Users turn this rim by hand to set a dial gauge to zero, so it must turn freely all round its 52 mm case, stay where it is left and come off with a firm pull. From the case's front face, a 0.6 mm wire spring sits 3.65 mm to the rear in the case's groove, its corners reaching 53.3 mm across when free; the gauge's stem begins 5.75 mm to the rear. In front, screw heads reach 24.8 mm radius and 0.85 mm forward. The rim carries a dial 54 mm wide and 0.5 mm thick, on it a ring 2 mm high, then a window 1.4 mm thick, both 54.3 mm wide. The ring's peg, 2 mm wide and 1 mm thick, reaches 0.6 mm behind the dial at 25.8 mm radius. Two springy limit rings, 0.4 mm thick and 55.5 mm across when free, must turn in it independently. Limits are 65 mm across and 10.5 mm forward; 8,000 a year.

Acetal slides on the case without grease and has enough spring for press fits and a snap-on skirt. It is moulded with plain bores and 1° of draft, except that the flange's bore and the skirt's, 4.4 mm long, are straight, which slippery acetal allows; the window's seat and the three grooves are then turned in one chucking, which avoids undercuts in the mould.

- **Grip:** 40 ribs, 58 mm across.
- **Skirt:** 52.3 mm bore, ending 0.8 mm short of the stem. Its groove takes the corners of the wire spring, which press 0.2 mm into the floor and give the holding friction. The groove's rear flank slopes at 45°, so a firm pull releases it.
- **Flange:** 1.2 mm thick with a 50.6 mm bore that clears the screw heads. The dial rests on it, and a pocket 2.1 mm wide takes the peg.
- **Seat:** 54.2 mm, 0.1 mm tight on ring and window.
- **Limit rings:** one groove each, 0.5 mm wide and 0.3 mm deep, with a land between them so that neither drags the other.

The part in FreeCAD (millimetres):

```python
"""Bezel. Moulded with plain bores; the crystal's seat and the three grooves are turned.

Z points forward from the gauge's back; the case's front face is at z = 17.25 (CASE_TOP).
"""

import FreeCAD as App
import Part
from FreeCAD import Vector
from math import radians, tan

END_PLAY = 0.05
CASE_TOP = 17.25
CASE_EDGE = 0.3
OUTER_DIAL_Z = 18.5
BEZEL_D, BEZEL_ROOT, BEZEL_FACE, BEZEL_BORE, BAND_Z, DEPTH = 58, 57.2, 56.4, 54.5, 17.8, 24.5
RIBS, RIB_W, DRAFT = 40, 2.4, 1
SKIRT_D, SKIRT_BORE, SKIRT_Z, FLANGE_BORE, CRYSTAL_SEAT, GROOVE, BORING_STOCK = 54.8, 52.3, 12.3, 50.6, 54.2, 0.3, 0.4
KEY_R = 25.8
KEY_T = 1
KEY_W = 2
KEY_ANGLE = -90
KEY_PLAY, KEY_ROOM = 0.1, 0.2  # across the peg, and beyond its outer face
MARKER_T = 0.4
MARKER_Z = (22.55, 23.4)
GROOVE_PLAY = 0.05
WIRE_Z = 13.6


def steps(start, *lengths):
    """The outline of a stepped shaft from (diameter, where it ends)."""
    outline = []
    for d, end in lengths:
        outline += [(d, start), (d, end)]
        start = end
    return outline


def section(outline, bore=0):
    """The half section inside a turned outline, down to a through bore; bore None: the outline is closed."""
    inside = [] if bore is None else [(bore, outline[-1][1]), (bore, outline[0][1])]
    points = [Vector(d / 2, 0, z) for d, z in outline + inside]
    return Part.Face(Part.makePolygon(points + points[:1]))


def turn(half):
    """The solid of a half section turned about the Z axis."""
    return half.revolve(Vector(0, 0, 0), Vector(0, 0, 1), 360)


MARKER_GROOVES = [(z - GROOVE_PLAY, z + MARKER_T + GROOVE_PLAY) for z in MARKER_Z]
BEZEL_SEAT = steps(DEPTH, (BEZEL_BORE, MARKER_Z[0]), (CRYSTAL_SEAT, OUTER_DIAL_Z))
SPRING_GROOVE = steps(WIRE_Z + 0.4, (SKIRT_BORE + 2 * GROOVE, WIRE_Z - 0.15)) + [(SKIRT_BORE, WIRE_Z - 0.15 - GROOVE)]
turned = True

lean = 2 * tan(radians(DRAFT))
outside = [(SKIRT_D - lean * (BAND_Z - SKIRT_Z), SKIRT_Z), (SKIRT_D, BAND_Z), (BEZEL_ROOT, BAND_Z), (BEZEL_ROOT - lean * (DEPTH - 0.4 - BAND_Z), DEPTH - 0.4), (BEZEL_FACE, DEPTH)]
front = BEZEL_SEAT if turned else [(CRYSTAL_SEAT - BORING_STOCK + lean * (z - OUTER_DIAL_Z), z) for z in (DEPTH, OUTER_DIAL_Z)]
rear = steps(OUTER_DIAL_Z, (FLANGE_BORE, CASE_TOP + END_PLAY), (SKIRT_BORE, SKIRT_Z + 0.6)) + [(SKIRT_BORE + 1, SKIRT_Z)]

# one drafted rib, wide at its root, trimmed to the turned envelope
rib_r = BEZEL_D / 2 - 0.5
root_half = (RIB_W + 1.4) / 2
tip_half = root_half - 1.2 / tan(radians(60))
envelope = turn(section([(BEZEL_D, BAND_Z), (BEZEL_D - lean * (DEPTH - 1 - BAND_Z), DEPTH - 1), (BEZEL_FACE, DEPTH - 0.3)]))


def rib_corners(z):
    """The rib's four corners at height z, every side drawn in by the draft."""
    inset = (z - BAND_Z) * tan(radians(DRAFT))
    root = root_half - inset * tan(radians(60))
    tip = tip_half - inset / tan(radians(60))
    x_root, x_tip = rib_r - 0.6 + inset, rib_r + 0.6 - inset
    return [Vector(x_root, -root, z), Vector(x_tip, -tip, z), Vector(x_tip, tip, z), Vector(x_root, root, z)]


low_end, high_end = rib_corners(BAND_Z), rib_corners(DEPTH)
rib_sides = [low_end[::-1], high_end]
for i in range(4):
    j = (i + 1) % 4
    rib_sides.append([low_end[i], low_end[j], high_end[j], high_end[i]])
rib_faces = [Part.Face(Part.makePolygon(side + side[:1])) for side in rib_sides]
rib = Part.makeSolid(Part.makeShell(rib_faces)).common(envelope).Solids[0]
ribs = [rib.rotated(Vector(0, 0, 0), Vector(0, 0, 1), i * 360 / RIBS) for i in range(RIBS)]

bezel = turn(section(outside + front + rear, None)).multiFuse(ribs).removeSplitter()
for d, z, radius in ((SKIRT_D, BAND_Z, 0.5), (SKIRT_BORE, CASE_TOP + END_PLAY, CASE_EDGE)):
    edges = [
        e
        for e in bezel.Edges
        if isinstance(e.Curve, Part.Circle) and abs(e.Curve.Radius - d / 2) < 0.001 and abs(e.Curve.Center.z - z) < 0.001
    ]
    bezel = bezel.makeFillet(radius, edges)

# pocket in the flange for the dial ring's peg
pocket_t, pocket_w = KEY_T + 2 * KEY_ROOM, KEY_W + KEY_PLAY
pocket = Part.makeBox(pocket_t, pocket_w, OUTER_DIAL_Z - BAND_Z, Vector(KEY_R - pocket_t / 2, -pocket_w / 2, BAND_Z))
bezel = bezel.cut(pocket.rotated(Vector(0, 0, 0), Vector(0, 0, 1), KEY_ANGLE))

if turned:
    for groove in [steps(low, (BEZEL_BORE + 2 * GROOVE, high)) for low, high in MARKER_GROOVES] + [SPRING_GROOVE]:
        bezel = bezel.cut(turn(section(groove)))

result = bezel
Part.show(result)
```
